A robot's low laser scanner looks out through a window in its front cover, and this bracket holds it there. Heights are above the floor, and distances are ahead of the front face of the upright steel channel that carries the bracket. The channel is 70 mm wide, of 3 mm sheet, with M4 threads 14 mm to each side at 416 mm, a 4.5 mm hole in the middle at 515 mm and a 16 mm cable hole at 470 mm. The scanner weighs 250 g. Its base, 69 x 56 mm and 26 mm high, carries a turret, 57 mm across, up to 50 mm; two 4 mm cables leave its back, and two M3 threads, 8 mm deep, are 26 mm to each side. Its seat is centred 33 mm ahead at 437 mm and tips forward by 32°. The window is 76 mm wide, from 409 to 529 mm, with its face 47 mm ahead. Splashes occur. 60 a year.

Sheet metal could hold the scanner at 32°, but would leave the window open around it. A solid block fills the window and carries the seat too. At 60 a year I print it in PETG, which stands water. It lies on its side, so that the profile is the same in nearly every layer and the layers run along the load.

The block is 70 mm wide and runs from 411 to 527 mm, which, seen from straight ahead, leaves 3 mm at the window's sides and 2 mm above and below. The top slopes down to the front, so the true slot above it is about 10 mm, and spray thrown up from the floor can pass through it. What lands on the slope runs forward and drips onto the turret, whose window then needs wiping. A tilted pocket, 54 mm deep, clears the turret by 4 mm at its top and leaves a small brow over it. Behind the turret only 0.5 mm is left, so the scanner is pushed forward while its screws are tightened. The pocket is open at both sides, and some spray can still get behind the cover there too, so whatever is mounted behind the window must stand splashes.

The M3 screws come from below through 8 mm of plastic, in deep 7 mm bores for heads and key. Two long M4 screws pass from the front lip into the channel, and one screw from behind bites into a 3.3 mm hole at the top. Both cables leave straight back through a 16 mm hole.

The model, in CadQuery:

```python
"""Scanner bracket. The origin lies on the floor, 380 mm behind the channel's front face; the front points to -y."""

import math

import cadquery as cq

SIDES = (1, -1)
CLEAR = {3: 3.4, 4: 4.5, 5: 5.5, 6: 6.6, 8: 9, 10: 11}  # ISO 273 medium
CAMERA_Z = 1002

SPINE_Y = -380
SCANNER_TILT = math.radians(32)
SCANNER_SEAT = cq.Plane(
    origin=(0, -413, 437),
    xDir=(1, 0, 0),
    normal=(0, -math.sin(SCANNER_TILT), math.cos(SCANNER_TILT)),
)
SCANNER_W, SCANNER_SCREWS = 70, [(s * 26, 0) for s in SIDES]
BRACKET_Z, BRACKET_LIP = (411, 527), -430
BRACKET_SCREWS = [(s * 14, 416) for s in SIDES]

SPINE_CABLES = [(0, CAMERA_Z), (0, 470)]


def holes(plane, points, d, depth):
    """Holes that start at the points on the workplane and run along its normal, or against it if depth is negative."""
    return plane.pushPoints(points).circle(d / 2).extrude(depth, combine=False)


low, high = BRACKET_Z
points = [
    (SPINE_Y, low),
    (SPINE_Y, high),
    (-414, high),
    (-438, high - 38),
    (BRACKET_LIP, low + 14),
    (BRACKET_LIP, low),
]
profile = cq.Sketch().polygon(points + points[:1]).vertices().fillet(2).reset()

seat = cq.Workplane(SCANNER_SEAT)
back = cq.Workplane("XZ", origin=(0, SPINE_Y, 0))

bracket = (
    cq.Workplane("YZ")
    .placeSketch(profile)
    .extrude(SCANNER_W / 2, both=True)
    .cut(seat.pushPoints([(0, -21)]).box(SCANNER_W, 100, 54, centered=(True, True, False), combine=False))
    .cut(holes(seat, SCANNER_SCREWS, CLEAR[3], -8))
    .cut(holes(seat.workplane(offset=-8), SCANNER_SCREWS, 7, -40))
    .cut(holes(back, BRACKET_SCREWS, CLEAR[4], SPINE_Y - BRACKET_LIP))
    .cut(holes(back, [(0, high - 12)], 3.3, 16))
    .cut(holes(back, SPINE_CABLES[1:], 16, 28))
)

result = bracket
```
